A take-out robot picks up its vacuum gripper through a quick-change coupling. This part is the body of the tool's half. Datum: centre of the robot-side face.

- Robot side, a 100 mm face: four locking pins on a 76 mm circle from 0°, each with a 9.95 mm pilot 5 mm long and an M5 thread in its end. Eight 5 mm air passages on the same circle from 22.5°; their face seals are in the robot's half.
- A 6 x 20 mm key pin on a 52 mm circle at 292.5°, standing out 12 mm.
- Tool side: a flat plate with a 31.45 mm spigot 3 mm high, four M6 screws reaching in 12 mm on a 50 mm circle from 45°, and a 6 mm dowel reaching in 7 mm on that circle at 90°.
- Four 8.5 mm screw heads stand beside the body at 58 mm radius.
- Every passage takes a G1/8 fitting or plug from the side, up to 15 mm across, sealing on its face.
- Load: 140 N pull and 15 N m tilt.
- 150 a year.

The body has to turn eight air passages through a right angle and carry two bolt patterns, so it is a solid disc of 6061-T6, turned, then milled and drilled, and anodised black.

- It is 23 mm thick. The G1/8 ports lie at mid-height, which leaves 6.6 mm of metal above and below each thread.
- Eight flats, 48.5 mm from the axis, give the fittings' seals a plane face.
- Each air hole is drilled 11.5 mm deep and meets a port drilled 13 mm in from its flat.
- The pins' pilots sit in 10 mm holes 6 mm deep. Their M5 screws come from the tool side in counterbores 6 mm deep, so the plate closes over the heads.
- The M6 holes are blind and stop 5 mm short of the robot's face.
- A 36 mm hollow, 14 mm deep, saves about 38 g and leaves a 3 mm floor under the spigot's recess.

The part in build123d (millimetres):

```python
"""Coupling body. z = 0 is the robot's face: each air hole in it meets a G1/8 port in the rim."""

from math import radians, tan
from build123d import *

UP = (Align.CENTER, Align.CENTER, Align.MIN)
M6 = (6, 1, 5)
G18 = (9.73, 0.907, 8.8)  # ISO 228 G1/8
CLEAR_M5 = 5.5
LEAD_IN = 0.4  # chamfer at the mouths of the recess, the pilot holes and the dowel holes
BOLT_CIRCLE = 50
SPIGOT = 31.5
RECESS_DEPTH = 6
DOWEL = 6
DOWEL_DEPTH = 8
DOWEL_TIGHT = DOWEL - 0.02
COUPLING_D, COUPLING_THICK, COUPLING_EDGE = 100, 23, 1
HOLLOW_D, HOLLOW_DEPTH = 36, 14
PORTS, PORT_FLAT, PORT_DEPTH, PORT_TAP = 8, 48.5, 13, 8
PORT_ANGLES = [360 / PORTS * (k + 0.5) for k in range(PORTS)]
PIN_CIRCLE, AIR_HOLE = 76, 5
BOLT_TAP, BOLT_DRILL = 14, 17
PILOT_D = 10
PILOT_DEPTH = 6
COUNTERBORE_D, COUNTERBORE_DEPTH = 10, 6
KEY_CIRCLE = 52
KEY_ANGLE = PORT_ANGLES[6]


def turned(points):
    """The half section of a round piece, from (radius, z) points."""
    with BuildSketch(Plane.XZ) as half:
        Polygon(*points, align=None)
    return half.sketch


def drill_point(d):
    """Height of the 140 degree cone that a drill leaves."""
    return d / 2 * tan(radians(20))


def blind_hole(d, depth, thread=None, tapped=0):
    """The room of a drilled hole from z = 0 down; with a thread, at its major diameter as far as it is tapped."""
    mouth = [(thread[0] / 2, 0), (thread[0] / 2, -tapped), (d / 2, -tapped)] if thread else [(d / 2, 0)]
    with BuildPart() as hole:
        revolve(turned([(0, 0), *mouth, (d / 2, -depth), (0, -depth - drill_point(d))]), Axis.Z)
    return hole.part


def dowel_seat():
    """A reamed hole with its lead-in, from z = 0 down."""
    r = DOWEL_TIGHT / 2
    with BuildPart() as seat:
        revolve(turned([(0, 0), (r + LEAD_IN, 0), (r, -LEAD_IN), (r, -DOWEL_DEPTH), (0, -DOWEL_DEPTH - drill_point(DOWEL_TIGHT))]), Axis.Z)
    return seat.part


r, top, recess = COUPLING_D / 2, COUPLING_THICK, SPIGOT / 2
with BuildPart() as part:
    revolve(turned([(0, HOLLOW_DEPTH), (HOLLOW_D / 2, HOLLOW_DEPTH), (HOLLOW_D / 2, COUPLING_EDGE), (HOLLOW_D / 2 + COUPLING_EDGE, 0), (r - COUPLING_EDGE, 0), (r, COUPLING_EDGE),
                    (r, top - COUPLING_EDGE), (r - COUPLING_EDGE, top), (recess + LEAD_IN, top), (recess, top - LEAD_IN), (recess, top - RECESS_DEPTH),
                    (0, top - RECESS_DEPTH)]), Axis.Z)
    with BuildSketch():
        Circle(COUPLING_D)
        RegularPolygon(PORT_FLAT, PORTS, major_radius=False, mode=Mode.SUBTRACT)
    extrude(amount=top, mode=Mode.SUBTRACT)
    with Locations((0, 0, top / 2)), PolarLocations(PORT_FLAT, PORTS, PORT_ANGLES[0]):
        add(blind_hole(G18[2], PORT_DEPTH, G18, PORT_TAP), rotation=(0, 90, 0), mode=Mode.SUBTRACT)
    with PolarLocations(PIN_CIRCLE / 2, PORTS, PORT_ANGLES[0]):
        add(blind_hole(AIR_HOLE, top / 2), rotation=(180, 0, 0), mode=Mode.SUBTRACT)
    with PolarLocations(PIN_CIRCLE / 2, 4):
        Cylinder(PILOT_D / 2, PILOT_DEPTH, align=UP, mode=Mode.SUBTRACT)
        Cone(PILOT_D / 2 + LEAD_IN, 1, PILOT_D / 2 + LEAD_IN - 1, align=UP, mode=Mode.SUBTRACT)
    with PolarLocations(KEY_CIRCLE / 2, 1, KEY_ANGLE):
        add(dowel_seat(), rotation=(180, 0, 0), mode=Mode.SUBTRACT)
    with Locations((0, 0, top)):
        with PolarLocations(PIN_CIRCLE / 2, 4):
            CounterBoreHole(CLEAR_M5 / 2, COUNTERBORE_D / 2, COUNTERBORE_DEPTH)
        with PolarLocations(BOLT_CIRCLE / 2, 4, 45):
            add(blind_hole(M6[2], BOLT_DRILL, M6, BOLT_TAP), mode=Mode.SUBTRACT)
        with Locations((0, BOLT_CIRCLE / 2)):
            add(dowel_seat(), mode=Mode.SUBTRACT)

result = part.part
```
